- Carries the gripper under a picking robot's platform and turns it.
- Heights from the plane of the platform's ball joints: tool face 18.5 mm below; platform's underside 13.5 mm below.
- Tool face, fixed by the grippers: 30 mm across, four M3 on a 15 mm circle, 8 H7 centring, 3 H7 dowel on the same circle, midway between two screws. No hole may open toward the bearings.
- Two 6803 bearings, bore 17 mm, inner rings 19.9 mm across. The lower one starts 12 mm below the datum. Above each lies a 5.5 mm spacer, so the stack ends 9 mm above the datum.
- A drive fork sits on the stack and must clamp it. Rings may be 0.12 mm narrow. The fork has a 10 mm pilot and a 6 mm key way, 2 mm deep, and an M4 screw that reaches 4 mm past its seat.
- Load: 60 N hanging, 3 N m of torque, and up to 583 N along the axis when the drive shaft hits an end stop. Wet cloths.
- 150 a year.

The tool face gets wiped down and has grippers changed on it, so the spindle is turned from stainless 303, in one piece with its flange.

The flange is 4 mm thick and clears the platform by 1 mm. Behind it a neck of 19.9 mm, as wide as the bearing's inner ring, forms the shoulder for the lower bearing. It also gives the M3 holes depth: they are drilled 5.75 mm into the 6.5 mm of flange and neck, so they stay blind.

The journal is 17.01 mm for a firm fit. It ends 0.4 mm below the top of the stack. Two narrow rings lower the stack by 0.24 mm at most, so the fork still presses on the spacer and never on the journal.

On top, a tongue 5.94 mm wide with a 9.94 mm pilot stands 1.9 mm high. It centres the fork and carries the torque, and an M4 thread in its middle takes the clamping screw.

The model, in OpenSCAD:

```openscad
// Spindle.

$fn = 96;

PLATFORM_Z = 18.5;  // the platform's balls above the tool face
LEAD = 0.5;  // lead-in of bores and spigots
BREAK = 0.3;  // lead-in of small holes
BEARING_GRIP = 0.01;  // goes on a journal (k5), and comes off a tight seat (N7)
PITCH = [[3, 0.5], [4, 0.7], [5, 0.8], [6, 1], [8, 1.25]];
CORE = [[3, 2.5], [4, 3.3], [5, 4.2], [6, 5], [8, 6.8]];
SPINDLE_BEARING = [17, 26, 5];  // 6803
SPINDLE_RING_D = 19.9;
BEARING_Z = -12;
SPACER_H = 5.5;
SPINDLE_SHORT = 0.4;  // the journal ends so far inside the upper spacer: the fork clamps the inner rings, also at their least width of ISO 492
FLANGE_D = 30;
FLANGE_T = 4;
FLANGE_FACE = -PLATFORM_Z;
// tool face, all blind: 4 x M3, 8 H7, 3 H7
FLANGE_CIRCLE = 15;
FLANGE_THREAD = 5;
FLANGE_RECESS = [8, 4];
FLANGE_DOWEL = [3, 4];
FORK_D = 20;
FORK_SEAT_D = 16.5;
KEY_W = 6;
TONGUE_H = 1.9;
KEY_PILOT_D = 10;
KEY_R = 2;
KEY_PLAY = 0.06;
SPINDLE_TOP = BEARING_Z + 2 * (SPINDLE_BEARING[2] + SPACER_H);
SPINDLE_END = SPINDLE_TOP - SPINDLE_SHORT;
eps = 0.01;

function polar(radius, angle) = [radius * cos(angle), radius * sin(angle)];

function circle_of(diameter, count, first = 0) =
    [for (k = [0 : count - 1]) polar(diameter / 2, first + 360 * k / count)];

module from_below(points, z) {
    for (p = points)
        translate([p[0], p[1], z]) rotate([180, 0, 0]) children();
}

// A hole down from the origin, with a lead-in.
module drill(diameter, depth, lead = 0) {
    translate([0, 0, -depth]) cylinder(d = diameter, h = depth + eps);
    if (lead > 0)
        translate([0, 0, -lead])
            cylinder(r1 = diameter / 2, r2 = diameter / 2 + lead + eps, h = lead + eps);
}

// The drill that goes before a reamer.
function pilot_drill(diameter) = diameter - 0.2;

// A blind reamed hole; its pilot hole goes one deeper.
module reamed(diameter, depth) {
    drill(diameter, depth, BREAK);
    drill(pilot_drill(diameter), depth + 1);
}

function core_depth(size, thread) = thread + 1.5 * lookup(size, PITCH);

// A blind tapped hole, drilled one and a half pitches deeper.
module tap(size, thread) {
    drill(size, thread);
    drill(lookup(size, CORE), core_depth(size, thread));
}

// Pilot and tongue, along y, that locate and drive each fork.
module key_outline(reach, play = 0) {
    offset(r = -(KEY_R + play)) offset(delta = KEY_R + play) {
        circle(r = KEY_PILOT_D / 2 - play);
        square([KEY_W - 2 * play, 2 * reach], center = true);
    }
}

module key_tongue() {
    intersection() {
        key_outline(FORK_D / 2, KEY_PLAY / 2);
        circle(d = FORK_SEAT_D);
    }
}

// The tongue on a face at z that looks up.
module add_key(z) {
    translate([0, 0, z - eps]) linear_extrude(TONGUE_H + eps) key_tongue();
}

FORK_THREAD = 7.1;  // depth
FLANGE_HOLES = circle_of(FLANGE_CIRCLE, 4);
FLANGE_PIN = [polar(FLANGE_CIRCLE / 2, 45)];

// The outline of the round piece, as [radius, z].
module spindle_section() {
    flange = FLANGE_D / 2;
    neck = SPINDLE_RING_D / 2;
    journal = (SPINDLE_BEARING[0] + BEARING_GRIP) / 2;
    recess = FLANGE_RECESS[0] / 2;
    back = FLANGE_FACE + FLANGE_T;
    top = SPINDLE_END;
    floor_z = FLANGE_FACE + FLANGE_RECESS[1];
    polygon([
        [0, floor_z], [recess, floor_z],
        [recess, FLANGE_FACE + BREAK], [recess + BREAK, FLANGE_FACE],
        [flange - LEAD, FLANGE_FACE], [flange, FLANGE_FACE + LEAD],
        [flange, back - LEAD], [flange - LEAD, back],
        [neck, back], [neck, BEARING_Z], [journal, BEARING_Z],
        [journal, top - journal + FORK_SEAT_D / 2], [FORK_SEAT_D / 2, top],
        [0, top]
    ]);
}

module spindle() {
    difference() {
        union() {
            rotate_extrude() spindle_section();
            add_key(SPINDLE_END);
        }
        translate([0, 0, SPINDLE_END + TONGUE_H]) tap(4, FORK_THREAD);
        from_below(FLANGE_HOLES, FLANGE_FACE) tap(3, FLANGE_THREAD);
        from_below(FLANGE_PIN, FLANGE_FACE) reamed(FLANGE_DOWEL[0], FLANGE_DOWEL[1]);
    }
}

spindle();
```
